Design the lid for a drone's fertiliser hopper. Someone in gloves opens it at every filling, without tools, and rotor wash must not lift it off.

The hopper's mouth is a raised collar, 240 x 384 mm outside with 30 mm corners. The hopper's roof falls by 1° from its middle toward the collar's short sides, so the rim stands 10 mm above it midway along the long sides and 13.4 mm at the short ones. The collar's outside is accurate. Its wall is nominally 2.5 mm, but may come out up to 1.5 mm thicker on the inside. Inside the hopper, at the short sides, the roof's underside lies 16 mm below the rim and runs outward from the collar, free for at least 10 mm. The edge between the collar's inside and this underside is rounded to a radius of 4.5 mm.

Rain and spray must run off outside the collar. The lid meets fertiliser, sun and daily washing. Allow up to 20 mm above the rim and 20 mm round the collar. Volume is 20,000 lids a year.

The collar is accurate only outside, so the lid locates there: a low rib runs round it with about 0.8 mm of play a side. The inside is used only for holding.

Two fingers, each 100 mm wide, hang inside the mouth's two short sides, and their barbs catch under the roof's rounded edge once the lid has risen about 1 mm. At nominal wall a barb bends 1.9 mm on its way past. On a finger about 1.5 mm thick and 16 mm long that is 1.6% strain, and 2.9% at the thickest wall. Polypropylene takes such bending again and again, and resists fertiliser. The sun makes the plain grade brittle, so the lid needs a UV-stabilised one. The barb's 45° face lets go when the lid is pulled up, so there is no separate catch.

The top is 1.9 mm thick with three ribs across it. Its sloping rim reaches 14 mm past the collar and sheds water. Beside each finger the rim is cut away, so that a slide in the mould can form the barb.

CAD program (build123d, mm):

```python
"""Hopper lid, as it sits on the drone and in the drone's coordinates: the collar's rim lies at z = 776, its middle at x = -76, y = 0."""

import math
from build123d import *

HOPPER_TOP = 766
HOPPER_WALL = 2.5
TRIM = 0.1
SIGNS = (-1, 1)
GATE_FLAT = 0.6  # half of this is cut off one long side of the rim, where the gate is trimmed


def sin(a):
    return math.sin(math.radians(a))


def tan(a):
    return math.tan(math.radians(a))


def rounded_path(points, closed):
    """Lines through (x, y) or (x, y, corner radius), joined by arcs."""
    spots, runs = [Vector(p[0], p[1]) for p in points], []
    for k, p in enumerate(points):
        if len(p) < 3 or not p[2]:
            runs.append([spots[k]])
            continue
        a, b = (spots[k - 1] - spots[k]).normalized(), (spots[(k + 1) % len(spots)] - spots[k]).normalized()
        half = a.get_angle(b) / 2
        runs.append([spots[k] + a * (p[2] / tan(half)), spots[k] + (a + b).normalized() * (p[2] / sin(half) - p[2]), spots[k] + b * (p[2] / tan(half))])
    edges = []
    for k, run in enumerate(runs):
        if len(run) == 3:
            edges.append(Edge.make_three_point_arc(*run))
        following = runs[(k + 1) % len(runs)][0]
        if (closed or k < len(runs) - 1) and (following - run[-1]).length > 1e-6:
            edges.append(Edge.make_line(run[-1], following))
    return Wire(edges)


def outline(points):
    """A sketch through corners, facing +z."""
    area = sum(a[0] * b[1] - b[0] * a[1] for a, b in zip(points, [*points[1:], points[0]]))
    return Face(rounded_path(points if area > 0 else points[::-1], True))


def inset(points, by):
    """The corners of an outline whose sides have moved inward."""
    turn = math.copysign(1, sum(a[0] * b[1] - b[0] * a[1] for a, b in zip(points, [*points[1:], points[0]])))
    spots, moved = [Vector(p[0], p[1]) for p in points], []
    for k, p in enumerate(spots):
        a, b = (p - spots[k - 1]).normalized(), (spots[(k + 1) % len(spots)] - p).normalized()
        q = p + Vector(-a.Y - b.Y, a.X + b.X) * (turn * by / (1 + a.dot(b)))
        moved.append((q.X, q.Y, *(max(r - by * math.copysign(1, turn * a.cross(b).Z), 0.5) for r in points[k][2:])))
    return moved


def oblong(x0, x1, y0, y1, r=0):
    return outline([(x0, y0, r), (x1, y0, r), (x1, y1, r), (x0, y1, r)])


def feature(solids, mode):
    return Compound(solids) if mode == Mode.PRIVATE else add(solids, mode=mode)


def pad(sketch, z0, z1, draft=0, mode=Mode.ADD, on=Plane.XY):
    """Extrudes a sketch from z0 to z1 of a plane; with draft it narrows toward z1."""
    face = on.location * Pos(0, 0, z0) * sketch.face()
    along = on.z_dir * math.copysign(1, z1 - z0)
    if not draft:
        return extrude(face, abs(z1 - z0), along, mode=mode)
    prism = extrude(face, abs(z1 - z0), along, mode=Mode.PRIVATE).solid()
    walls = [f for f in prism.faces() if abs(f.normal_at().dot(along)) < 0.5]
    return feature([prism.draft(walls, Plane(face.center(), z_dir=along), draft)], mode)


def pocket(sketch, z0, z1, draft=0, on=Plane.XY):
    return pad(sketch, z0, z1, draft, Mode.SUBTRACT, on)


ALONG_X = Plane.YZ  # sketch (y, z), depth x
ALONG_Y = Plane.XZ  # sketch (x, z), depth -y
HOPPER_MOUTH, MOUTH_TOP = [(-196, -192, 30), (44, -192, 30), (44, 192, 30), (-196, 192, 30)], HOPPER_TOP + 10
LID_RIM, LID_PLAY, WALL_SCATTER = 14, 0.8, 1.5  # the lid locates on the mouth's moulded outside; the wall may come out so much thicker
FINGER_X, FINGER_Y, FINGER_W = (HOPPER_MOUTH[0][0] + HOPPER_MOUTH[1][0]) / 2, HOPPER_MOUTH[2][1] - HOPPER_WALL - WALL_SCATTER - 0.5, 100
FINGER = [(0, 1), (0, -12.4), (3.9, -16.3), (-0.2, -26), (-1.35, -26), (-1.65, 1)]  # its barb lies under the hopper's mouth and lets go at 45 degrees


def finger_notches(mode=Mode.SUBTRACT):
    notch = oblong(FINGER_X - FINGER_W / 2 - 3, FINGER_X + FINGER_W / 2 + 3, MOUTH_TOP - 30, MOUTH_TOP + 2 * TRIM)
    return [pad(notch, -s * (FINGER_Y - 3.5), -s * (FINGER_Y + 50), -0.6, mode, ALONG_Y) for s in SIGNS]


with BuildPart() as part:
    pad(outline(inset(HOPPER_MOUTH, -LID_RIM)), HOPPER_TOP + 0.5, MOUTH_TOP + 2, 12)
    fillet(part.edges().group_by(Axis.Z)[-1], 3)
    pocket(outline(inset(HOPPER_MOUTH, 2 - LID_RIM)), HOPPER_TOP, MOUTH_TOP + TRIM, 12)
    pad(outline(inset(HOPPER_MOUTH, -LID_PLAY - 1.6)), MOUTH_TOP + 0.5, MOUTH_TOP - 7, 1)
    pocket(outline(inset(HOPPER_MOUTH, -LID_PLAY - 0.15)), MOUTH_TOP - 8, MOUTH_TOP + TRIM, 1)
    for y in (-96, 0, 96):
        pad(oblong(HOPPER_MOUTH[0][0] + 8, HOPPER_MOUTH[1][0] - 8, y - 0.7, y + 0.7), MOUTH_TOP + 0.5, MOUTH_TOP - 6, 1)
    split(bisect_by=ALONG_X.offset(HOPPER_MOUTH[1][0] + LID_RIM - GATE_FLAT / 2), keep=Keep.BOTTOM)
    finger_notches()
    for s in SIGNS:
        finger = pad(outline([(s * (FINGER_Y + y), MOUTH_TOP + z) for y, z in FINGER]), -300, 100, mode=Mode.PRIVATE, on=ALONG_X)
        add(finger & pad(oblong(FINGER_X - FINGER_W / 2, FINGER_X + FINGER_W / 2, 700, 800), -s * (FINGER_Y - 2), -s * (FINGER_Y + 4), 1, Mode.PRIVATE,
                         ALONG_Y))

result = part.part
```
